In the turning head of a small robot, this piece fills the space between a servo's horn and the sensor's cup above it. The space is 3.5 mm high. The cup's underside is about 30 mm across. Two posts, 4 mm in diameter, stand 9.5 mm in front of and behind the pan axis, and the piece passes between them. Hot-melt glue joins it to the cup and also runs down the cup's left and right sides, where the piece must catch it. The head weighs about 20 g. Up to 45 mm of length is free. 3,000 a year.

The piece is a packer and an anchor for glue, with almost no load. Maple suits both tasks: hot melt soaks into its open surface and holds better than on smooth plastic, and a planed slat comes to an even thickness.

At 3.5 mm thick it fills the space exactly, so the cup can't rock on the horn. It is 8 mm wide, well within the 15 mm between the posts, which leaves room to place it by hand. Its nominal length of 38 mm is 8 mm more than the cup's width, so the ends stand out where the glue runs down.

The slat is laser-cut with the grain along its length, since a strip this narrow would snap across short grain. The ends have a shallow stepped outline.

The model, in CadQuery:

```python
"""Strip. The front is -y. The origin is the middle of the underside, which sits 1 mm to +x of the pan axis and 2.2 mm in front of it."""

import cadquery as cq

STRIP_L = 38
STRIP_W = 8
STRIP_T = 3.5
STRIP_BREAK = [-1, 0.9, -0.3, 0.4, -0.4]  # how far each step of an end stands out from the nominal length: from front to back at the +x end, from back to front at the other

band = STRIP_W / len(STRIP_BREAK)
end = [(STRIP_L / 2 + out + lean, (k + side) * band - STRIP_W / 2) for k, out in enumerate(STRIP_BREAK) for side, lean in ((0, 0.1), (1, -0.1))]

result = cq.Workplane("XY").polyline(end + [(-x, -y) for x, y in end]).close().extrude(STRIP_T)
```
